Fixed foot of a six-axis robot arm; cables enter at its rear. Datum: slewing axis at floor level, x forward, mm.
- Cart: M16 at (±130, ±130); 16 mm pins at ±(102, 130), 12 mm pin at (132, −100).
- Reducer output: Ø140, faces down at z 138; M12 on Ø112 at 0, ±35, ±145, 180°; Ø10 dowel at x −32; case Ø154 above z 146; grease drains outside.
- Cable trough: radii 87–134, z 19–184, below z 142 only from −110 to 126°; M5 on radius 93 at −100, −28, 44, 116°.
- Harness block: radius 131.5, 135°; M5 screws from outside at z 27, 39.
- Connector box: x −168; M6 at y ±79, z 34, 114; earth M5 at y −48, −32, z 37.
- Disc above z 190; its stop sweeps radii 148–172 above z 141 and hits a rear stop at z 154 with 21 kN. With the slewing axis at zero, a 6 mm gauge pin goes down through the disc at x −159 into the top of that stop.
Loads: 1,100 N m tilting, 900 N m slewing. Splash. 400 yearly.

The foot doesn't move, so its mass does no harm and stiffness decides: cast iron, sand-cast round two cores.

One core forms the ring-shaped cable room and its way out to the connector box. The other hollows the pedestal from below, which also lets the M12 screws be reached through a 21 mm top plate. The pedestal is 160 mm across at the top with an 11 mm wall below that plate, so 1,100 N m stresses it by only about 6 MPa. The drum round it has an 11 mm wall that thins to 7 at the rim.

The reducer's 140 mm pilot bore and dowel hole are cut in one set-up. Grease leaves by a drilled rib that crosses the cable room to a plug in the drum's side. Splash gets in by the 3 mm gap between rim and disc, and without a way out it would gather round the cables and run on to the connector box. So the drum has an 8 mm drain hole through its wall just above the foot, at z 21 and −90°. The hole's lower edge, at z 17, lies 2 mm below the floor of the way to that box and leaves only 1 mm of water in the cable room.

The rear stop is a lug 20 mm wide. On the 23 mm that stand outside the drum, 21 kN × 15 mm gives 205 MPa, so the lug is cast onto the drum, which shares the load.

The part in FreeCAD (millimetres):

```python
"""Base."""

import math
import FreeCAD as App
import Part
from FreeCAD import Vector

X, Y, Z = Vector(1, 0, 0), Vector(0, 1, 0), Vector(0, 0, 1)
PITCH = {3: 0.5, 4: 0.7, 5: 0.8, 6: 1, 8: 1.25, 9.728: 0.907, 10: 1.5, 12: 1.75, 14: 1, 25: 1.5, 30: 1.5}
CLEAR = {3: 3.4, 4: 4.5, 5: 5.5, 6: 6.6, 8: 9, 10: 11, 12: 13.5}
CAP_HEAD = {3: (5.5, 2.5), 4: (7, 3), 5: (8.5, 4), 6: (10, 5), 8: (13, 6), 10: (16, 8), 12: (18, 10)}  # ISO 4762: head and key
PIPE = 9.728  # ISO 7 Rp 1/8


class Holes:
    def __init__(self, at, out, d, depth, kind="drill", through=False, sink=None, above=0):  # kind: drill, tap, ream; sink: (d, depth)
        self.at, self.out, self.d, self.depth = at, out, d, depth
        self.kind, self.through, self.sink, self.above = kind, through, sink, above


class Bore:
    def __init__(self, at, out, steps, fits=(), above=6):  # steps: (d, depth); depth 0 is a spot face
        self.at, self.out, self.steps, self.fits, self.above = [at], out, steps, fits, above


class Flat:
    def __init__(self, at, out, along, size, r=10.5, above=6):
        self.at, self.out, self.along, self.size, self.r, self.above = at, out, along, size, r, above


class Groove:
    def __init__(self, at, out, d, width):  # in a bore; "at" lies on its deeper flank
        self.at, self.out, self.d, self.width = [at], out, d, width


def polar(r, degrees, z=0):
    return Vector(r * math.cos(math.radians(degrees)), r * math.sin(math.radians(degrees)), z)


def frame(origin, z_dir, x_dir):
    return App.Placement(Vector(origin), App.Rotation(x_dir, z_dir.cross(x_dir), z_dir, "ZXY"))


def circle(pcd, angles, z=0, place=App.Placement()):
    """Points of a bolt circle; angles is a list."""
    return [place.multVec(polar(pcd / 2, a, z)) for a in angles]


ZERO_PIN = 6  # with the slewing axis at zero, a gauge pin passes through the disc into a reamed hole in the stop lug
S_RV = {"carrier": 140, "face": 48, "out_pcd": 112, "out_screw": 12, "dowel": 10, "dowel_r": 32}
SPIGOT_CORD, SPIGOT_GROOVE = 1.5, (2.3, 2)  # O-ring round a spigot, and its groove in the bore: over the diameter, and wide
BOLT_RING, BOLT_RING_DEPTH = {12: 14, 10: 12}, 1.2  # an O-ring round each of these bolts, sunk in the seat of the carrier, keeps the grease in
DOWEL = {3: 8, 6: 16, 10: 24}  # ISO 8734: length by diameter
CARRIER_ANGLES = (55, 90, 125, 235, 270, 305)
S_SEAT = 186
S_AXIS = frame((0, 0, S_SEAT), -Z, Y)  # the reducer's own frame: its z points down, toward the output
BLOCK_SCREWS = (-6, 6)


def dowel_holes(at, out, d):
    return Holes(at, out, d, DOWEL[d] / 2 + 0.5, "ream")


def carrier_seat(axis, rv):
    """The dowel hole and the bolts' O-ring seats in the face that a cycloidal reducer's carrier bears on."""
    out = axis.Rotation.multVec(-Z)
    return (dowel_holes(circle(2 * rv["dowel_r"], [270], rv["face"], axis), out, rv["dowel"]),
            Holes(circle(rv["out_pcd"], CARRIER_ANGLES, rv["face"], axis), out, CLEAR[rv["out_screw"]], 2, through=True,
                  sink=(BOLT_RING[rv["out_screw"]] + 2 * SPIGOT_CORD, BOLT_RING_DEPTH)))


def spigot_groove(floor, out, d):
    return Groove(Vector(floor) + out * 1.5, out, d + SPIGOT_GROOVE[0], SPIGOT_GROOVE[1])


FOOT, FOOT_THICK, FOOT_BOLTS, DRUM_R, DRUM_TOP, DRUM_BORE, STOCK = 300, 16, 260, 146, 187, 135, 3
NECK_X, NECK_HALF, NECK_TOP, BOX_Z = -168, 92, 132, 74
STOP_LUG, ZERO_X = (-167, 9.5, 169), -159  # rear x, half width, top
LUG_PLINTH = (50, 7)  # width and height
LOOP_ANGLE = 135
TROUGH_PAD, TROUGH_FEET = 19, (186, (-100, -28, 44, 116))
EARTH_LUG, EARTH_LUG_Y, EARTH_Z, EARTH_PITCH = (18, 32, 46), -40, 37, 16  # in the neck: depth, width and top
DRUM_TAPER, BASE_BLOCK = 3.2, frame(polar(131.5, LOOP_ANGLE, 33), polar(-1, LOOP_ANGLE), Z)  # the clip block's seat on the drum's wall
DRAIN_ANGLE, DRAIN_Z, DRAIN_R = 240, 127.5, 48  # spent grease leaves under the reducer, through a rib to the drum's side


def on_drum(angle, z, half=0):
    """A point of the drum's outside, or where a screw's head of this radius comes to lie on it."""
    return polar(DRUM_R - DRUM_TAPER * (z - half - FOOT_THICK) / (DRUM_TOP - FOOT_THICK), angle, z)


BASE_OPS = {
    "sole": Flat((0, 0, 0), -Z, X, (380, 340)),
    "floor bolts": Holes([(x * FOOT_BOLTS / 2, y * FOOT_BOLTS / 2, FOOT_THICK) for x in (-1, 1) for y in (-1, 1)], Z, 18, FOOT_THICK, through=True, sink=(32, 1.6)),
    "locating holes": Holes([(102, 130, 0), (-102, -130, 0)], -Z, 16, FOOT_THICK, "ream", True),
    "locating hole": Holes([(132, -100, 0)], -Z, 12, FOOT_THICK, "ream", True),
    "carrier seat": Bore((0, 0, S_SEAT - S_RV["face"] + 5), Z, [(176, 0), (S_RV["carrier"], 5)], (S_RV["carrier"],)),
    "O-ring groove": spigot_groove((0, 0, S_SEAT - S_RV["face"]), Z, S_RV["carrier"]),
    "carrier bolts": Holes(circle(S_RV["out_pcd"], CARRIER_ANGLES, S_RV["face"] + 21, S_AXIS), -Z, 13.5, 21, through=True, sink=(25, 2), above=2),
    **dict(zip(("carrier dowel hole", "bolt ring seats"), carrier_seat(S_AXIS, S_RV))),
    "drain": Holes([polar(DRAIN_R, DRAIN_ANGLE, S_SEAT - S_RV["face"])], Z, 11, S_SEAT - S_RV["face"] - DRAIN_Z + 4),
    "drain way": Holes([on_drum(DRAIN_ANGLE, DRAIN_Z)], polar(1, DRAIN_ANGLE), 8, DRUM_R - DRAIN_R - 3, through=True, above=1),
    "drain port": Holes([on_drum(DRAIN_ANGLE, DRAIN_Z)], polar(1, DRAIN_ANGLE), PIPE, 10, "tap", above=1),
    "splash drain": Holes([on_drum(-90, FOOT_THICK + 5)], polar(1, -90), 8, 13, through=True, above=1),  # from the cable room, below the floor of its way to the connector box
    "clip block screws": Holes([on_drum(LOOP_ANGLE, BASE_BLOCK.Base.z + z, CAP_HEAD[5][0] / 2) for z in BLOCK_SCREWS], polar(1, LOOP_ANGLE), CLEAR[5], 15, through=True),
    "zero hole": Holes([(ZERO_X, 0, STOP_LUG[2])], Z, ZERO_PIN, 6, "ream"),
    "neck face": Flat((NECK_X, 0, NECK_TOP / 2), -X, Y, (230, 170)),
    "box threads": Holes([(NECK_X, y, BOX_Z + z) for y in (-79, 79) for z in (-40, 40)], -X, 6, 13, "tap"),
    "earth threads": Holes([(NECK_X, EARTH_LUG_Y + side * EARTH_PITCH / 2, EARTH_Z) for side in (-1, 1)], -X, 5, 12, "tap"),  # the lug's face is left bare
    "trough threads": Holes(circle(*TROUGH_FEET, TROUGH_PAD), Z, 5, 10, "tap"),
}


def outline(place, corners):
    """A polygon; a corner with a third number is rounded by that radius."""
    points = [place.multVec(Vector(c[0], c[1], 0)) for c in corners]
    bends = []
    for i, c in enumerate(corners):
        p = points[i]
        if len(c) > 2:
            back = (points[i - 1] - p).normalize()
            ahead = (points[(i + 1) % len(points)] - p).normalize()
            half = back.getAngle(ahead) / 2
            reach = c[2] / math.tan(half)
            middle = p + (back + ahead).normalize() * (c[2] / math.sin(half) - c[2])
            bends.append((p + back * reach, middle, p + ahead * reach))
        else:
            bends.append((p, None, p))
    edges = []
    for i, (start, middle, end) in enumerate(bends):
        edges.append(Part.LineSegment(bends[i - 1][2], start).toShape())
        if middle is not None:
            edges.append(Part.Arc(start, middle, end).toShape())
    return Part.Wire(edges)


def oblong(place, size, r, at=(0, 0)):
    x, y = size[0] / 2, size[1] / 2
    return outline(place, [(at[0] + i * x, at[1] + j * y, r) for i, j in ((-1, -1), (1, -1), (1, 1), (-1, 1))])


def block(place, size, r, height, at=(0, 0), taper=0):
    """An oblong extruded along its normal; the taper, in degrees, draws the far end in."""
    near = oblong(place, size, r, at)
    if not taper:
        return Part.Face(near).extrude(place.Rotation.multVec(Z) * height)
    inset = height * math.tan(math.radians(taper))
    end = place * App.Placement(Z * height, App.Rotation())
    far = oblong(end, (size[0] - 2 * inset, size[1] - 2 * inset), r - inset, at)
    return Part.makeLoft([near, far], True, True)


def turned(corners):
    """A solid of revolution round Z, from corners (radius, height)."""
    return Part.Face(outline(frame((0, 0, 0), -Y, X), corners)).revolve(Vector(0, 0, 0), Z, 360)


def drill_size(holes):
    return round(holes.d - (PITCH[holes.d] if holes.kind == "tap" else 0.2 * (holes.kind == "ream")), 1)


def drilled_depth(holes):
    """How deep the drill's full diameter goes."""
    return holes.depth + 0.6 * holes.through + (2 * PITCH[holes.d] if holes.kind == "tap" else 1.5 * (holes.kind == "ream"))


def cutter(op):
    """What one hole, bore or groove takes away, with its mouth on z = 0."""
    if isinstance(op, Bore):
        line, top = [(0, op.above)], op.above
        for d, depth in op.steps:
            mouth = min(top, 0)
            if d in op.fits:
                if top > 0:
                    line.append((d / 2 + 0.5, top))
                line += [(d / 2 + 0.5, mouth), (d / 2, mouth - 0.5)]
            else:
                line.append((d / 2, top))
            line.append((d / 2, -depth))
            top = -depth
        line.append((0, top))
    elif isinstance(op, Groove):
        line = [(0, op.width), (op.d / 2, op.width), (op.d / 2, 0), (0, 0)]
    else:
        r, deep, top = drill_size(op) / 2, drilled_depth(op), op.above + 0.5
        line = [(0, top)]
        if op.sink:
            line += [(op.sink[0] / 2, top), (op.sink[0] / 2, -op.sink[1]), (op.d / 2, -op.sink[1])]
        else:
            line.append((op.d / 2, top))
        if op.through:
            line += [(op.d / 2, -op.depth - 0.6), (0, -op.depth - 0.6)]
        else:
            if op.kind != "drill":
                line += [(op.d / 2, -op.depth), (r, -op.depth)]
            line += [(r, -deep), (0, -deep - 0.364 * r)]
    return turned(line)


def machine(part, *ops):
    """Cuts faces, bores and holes from the part."""
    for op in ops:
        if isinstance(op, Flat):
            tools = [block(frame(op.at, op.out, op.along), op.size, op.r, op.above)]
        else:
            tool = cutter(op)
            turn = App.Rotation(Z, op.out) * App.Rotation(Z, 17)
            tools = [tool.transformed(App.Placement(Vector(p), turn).toMatrix()) for p in op.at]
        part = part.cut(tools)
    return part


def base_skin():
    skin = block(frame((0, 0, -STOCK), Z, X), (FOOT + 0.2, FOOT + 0.2), 12, FOOT_THICK + STOCK, taper=1.5)
    drum = turned([(0, FOOT_THICK), (DRUM_R, FOOT_THICK), (DRUM_R - DRUM_TAPER, DRUM_TOP, 2), (0, DRUM_TOP)])
    skin = skin.fuse(drum).removeSplitter()
    skin = skin.makeFillet(3, [e for e in skin.Edges if isinstance(e.Curve, Part.Circle) and abs(e.Curve.Radius - DRUM_R) < 0.01])
    neck = block(frame((0, 0, -STOCK), Z, X), (90, 2 * NECK_HALF + 4), 6, NECK_TOP + STOCK, (NECK_X + 39.5, 0), 1.2)
    top = frame((0, 0, NECK_TOP), Z, X)
    lug = block(top, (32, 2 * STOP_LUG[1] + 1), 3, STOP_LUG[2] - NECK_TOP, (STOP_LUG[0] + 16, 0), 1.2)
    plinth = block(top, (32, LUG_PLINTH[0]), 3, LUG_PLINTH[1], (STOP_LUG[0] + 15.5, 0), 1.2)
    for shape in (neck, lug, plinth):
        skin = skin.fuse(shape).removeSplitter()
    return skin


def base_rooms():
    """The cable room round the pedestal with its way to the connector box, and the hollow under the pedestal"""
    ring = turned([(0, 146), (80, 146, 3), (84, FOOT_THICK, 6), (DRUM_BORE, FOOT_THICK, 4), (DRUM_BORE + 1, DRUM_TOP), (DRUM_BORE - 2, DRUM_TOP + 30), (0, DRUM_TOP + 30)])
    ring = ring.fuse(block(frame((-100, 0, 69), -X, Y), (136, 100), 12, 110)).removeSplitter()
    kept = [
        block(frame(polar(76, DRAIN_ANGLE, DRAIN_Z), polar(1, DRAIN_ANGLE), Z), (20, 20), 8, 62),
        block(BASE_BLOCK, (46, 24), 3, -6, (5, 0)),
        block(frame((NECK_X + EARTH_LUG[0], EARTH_LUG_Y, 0), -X, Y), (EARTH_LUG[1], 2 * EARTH_LUG[2]), 6, EARTH_LUG[0] + 8),
    ]
    kept += [Part.makeCone(13, 12, 5, p - Z * 5) for p in circle(*TROUGH_FEET, TROUGH_PAD)]
    for shape in kept:
        ring = ring.cut(shape)
    hollow = turned([(0, -33), (69, -33), (72, -STOCK), (70, 117, 3), (0, 117)])
    return [ring.removeSplitter(), hollow]


base = base_skin()
for room in base_rooms():
    base = base.cut(room)
base = machine(base, *BASE_OPS.values())

result = base.removeSplitter()
Part.show(result)
```
